A sheet-steel control box, 300 × 460 mm outside with 2 mm walls, rides on a lifting tong and gets shaken. Its door is a flat sheet, taken off for service. Between door and box lies a rubber gasket, 2 mm thick before it is pressed. I need the piece that stiffens the box's open front, gives the gasket a flat seat and receives the door's screws.

From the centre of the opening, the door has holes for M6 screws at x = ±140 and y = ±75 and ±220 mm. The screws have sealing washers under their heads and reach about 6 mm past the gasket. A mounting panel of 250 × 376 mm, with its devices, has to go in and out through the front after this piece is fixed. The box is painted as a whole. Quantity: 10 a year.

The box's 2 mm edge can neither hold an M6 thread nor seat a gasket. I put a flat ring of 6 mm steel on it. Six millimetres give the thread six turns, and the screws just fill them.

The ring follows the box outside, 300 × 460 mm, and is 20 mm wide all round. This puts the screws in the middle of the land, with gasket on both sides of them. The opening is then 260 × 420 mm, so the 250 mm panel passes with 5 mm each side. A wider ring of 25 mm would leave it no room.

It is laser-cut in one piece. Four welded strips would waste less sheet, but would have to be straightened before a gasket could seal on them. The ten holes are drilled and tapped M6 after cutting. The ring is welded to the box's edge, and its outline and opening are broken by 0.4 mm for the paint and for the fitter's hands.

Eight of the holes match the door's. The other two, at x = 0 and y = ±220 mm, halve the short sides. With screws at the corners only, these would span 280 mm, against 150 mm at most on the long sides, and under the same push from the rubber a flat door bows about twelve times as far over that span. With the middle screws they span 140 mm. I ask the designers of the door and the gasket for two more holes of 6.6 mm each at the same places; the door then takes ten screws and ten sealing washers.

The model, in CadQuery:

```python
"""Box frame."""

import cadquery as cq

EDGE_BREAK = 0.4  # on the edges that a hand meets, and for the paint
BOX = (300, 460, 150)
FRAME_T = 6
FRAME_W = 20
DOOR_SCREWS = [*[(x, y) for x in (-140, 140) for y in (-220, -75, 75, 220)], (0, -220), (0, 220)]  # the last two keep the door from bowing on the short sides


def flat_plate(size, t, r):
    return cq.Workplane("XY").rect(*size).extrude(t).edges("|Z").fillet(r)


def break_edges(part):
    """Chamfers the cut edges of a flat plate on both faces."""
    return part.faces("<Z or >Z").edges().chamfer(EDGE_BREAK)


def door_rim(t, hole):
    window = flat_plate((BOX[0] - 2 * FRAME_W, BOX[1] - 2 * FRAME_W), t, 4)
    rim = break_edges(flat_plate(BOX[:2], t, 2).cut(window))
    # the screw holes are drilled last and stay sharp
    return rim.faces(">Z").workplane(origin=(0, 0, 0)).pushPoints(DOOR_SCREWS).hole(hole)


result = door_rim(FRAME_T, 6)
```
